We need a housing for the thrust bearings of a 12 mm ball screw in an electric strut. Heights count from the lid it stands on, which has a 36 mm hole. The bearings are a matched pair, 26 mm outside and 16 mm long together, starting at 1 mm; an 18 mm lock nut turns just below them. A threaded ring, M28 × 1, will clamp them from above. At 20 mm a guide tube of 35 mm bore stands on the housing, and must be in line with the screw. Four M4 screws on a 37 mm square pass up from lid to tube. A 5 mm cable climbs past, its axis 30 mm outboard of the screw, from left or right, and has to be gripped here by a clip of 0.8 mm strip. It climbs at 54° from level and crosses the middle at 22.2 mm; the clip's screw sits below it, 9 mm from its axis. Thrust reaches 2,650 N both ways. 240 a year.

Screw and tube must share an axis, so the bearing seat, the ring's thread and the tube's pilot are turned in one chucking from 6061-T6 bar. The sides are milled afterwards.

The seat is 26 mm with an H6 fit. Its lower shoulder closes to 23.5 mm, which lets the lock nut through and leaves 73 mm² under the chamfered outer ring: 36 MPa at 2,650 N. Above the seat the M28 × 1 thread begins after a 1.5 mm run-out. A spigot 4 mm long centres the block in the lid, and a pilot 3 mm high centres the tube.

The body is 20 mm high and 46 mm wide, with clearance holes for the four screws, so lid, block and tube clamp as one stack. The outboard face lies 26.7 mm from the axis: 30 mm less half the cable and the clip's strip. One M3 thread on the centreline of that face serves cables from either side.

The model, in CadQuery:

```python
"""Bearing block. z runs up the screw's axis, and the top of the lid, from which the brief counts, lies at z = 48; y runs outboard."""

import math
import cadquery as cq

PITCH = {2.5: 0.45, 3: 0.5, 4: 0.7, 5: 0.8, 6: 1}  # metric coarse
CLEAR = {2.5: 2.9, 3: 3.4, 4: 4.5, 5: 5.5, 8: 9}  # ISO 273 medium
FIT = 0.04
CLIP_THREAD = 6
CLIP_T = 0.8
STRUT_CLIP_TAB = 9
CABLE_D = 5
CASE_Z = 18
CASE_H = 21
CASE_HALF = 36
LID_Z = CASE_Z + CASE_H
LID_T = 9
LID_HOLE = 36
LID_TOP = LID_Z + LID_T
NOTCH_Y = 30
NOTCH_W = 6
NOTCH_Z = LID_Z - NOTCH_W / 2
SLEEVE_BEND = 16
SLEEVE_ANGLE = 54
COVER_WALL = 2.5
SLEEVE_BEND_X = CASE_HALF - COVER_WALL - 0.5
SLEEVE_KNEE = SLEEVE_BEND_X - SLEEVE_BEND * math.tan(math.radians(SLEEVE_ANGLE / 2))
BLOCK_W, BLOCK_D, BLOCK_TOP, BLOCK_PILOT, BLOCK_SCREWS = 46, 62, 68, 3, 37
BLOCK_PAD = NOTCH_Y - CABLE_D / 2 - CLIP_T  # the block's outboard face carries the clip that grips the strut's cable
THRUST_OD = 26
THRUST_B = 16
THRUST_Z = 49
THRUST_THREAD = 28
THRUST_SHOULDER = 23.5
THRUST_TOP = THRUST_Z + THRUST_B
TUBE_BORE = 35


def lathe(*points):
    """A closed outline of (diameter, z); a third number chamfers that corner."""
    out = []
    for k, (d, z, *c) in enumerate(points):
        if not c:
            out.append((d, z))
            continue
        for d2, z2, *_ in (points[k - 1], points[(k + 1) % len(points)]):
            share = c[0] / math.hypot((d2 - d) / 2, z2 - z)
            out.append((d + (d2 - d) * share, z + (z2 - z) * share))
    return out


def tapped(body, plane, d, depth):
    """A blind thread, with the tap drill two pitches deeper."""
    seat = body.copyWorkplane(plane).pushPoints([(0, 0)]).hole(d, depth)
    return seat.copyWorkplane(plane).pushPoints([(0, 0)]).hole(d - PITCH[d], depth + 2 * PITCH[d])


RELIEF = 1.5  # run-out behind each fine thread
BLOCK_END = BLOCK_TOP + BLOCK_PILOT
BLOCK = lathe((THRUST_SHOULDER, LID_TOP - 4), (LID_HOLE - FIT, LID_TOP - 4, 0.5), (LID_HOLE - FIT, LID_TOP), (BLOCK_D, LID_TOP), (BLOCK_D, BLOCK_TOP), (TUBE_BORE - FIT, BLOCK_TOP),
              (TUBE_BORE - FIT, BLOCK_END, 0.5), (THRUST_THREAD, BLOCK_END), (THRUST_THREAD, THRUST_TOP + RELIEF), (THRUST_THREAD + 0.4, THRUST_TOP + RELIEF), (THRUST_THREAD + 0.4, THRUST_TOP),
              (THRUST_OD, THRUST_TOP, 0.3), (THRUST_OD, THRUST_Z), (THRUST_SHOULDER, THRUST_Z))
CABLE_CLIMB = SLEEVE_KNEE * math.tan(math.radians(SLEEVE_ANGLE))
CLIP_SEAT = cq.Workplane("ZX", origin=(0, BLOCK_PAD, NOTCH_Z + CABLE_CLIMB - STRUT_CLIP_TAB / math.cos(math.radians(SLEEVE_ANGLE))))  # one thread serves left and right struts

envelope = (
    cq.Workplane("XY")
    .box(BLOCK_W, BLOCK_W / 2 + BLOCK_PAD, BLOCK_END, centered=(True, False, False))
    .translate((0, -BLOCK_W / 2, 0))
)
block = (
    cq.Workplane("XZ")
    .polyline([(d / 2, z) for d, z in BLOCK])
    .close()
    .revolve(360, (0, 0), (0, 1))
    .intersect(envelope)
    .copyWorkplane(cq.Workplane("XY", origin=(0, 0, BLOCK_TOP)))
    .rarray(BLOCK_SCREWS, BLOCK_SCREWS, 2, 2)
    .hole(CLEAR[4], BLOCK_TOP - LID_TOP)
)

result = tapped(block, CLIP_SEAT, 3, CLIP_THREAD)
```
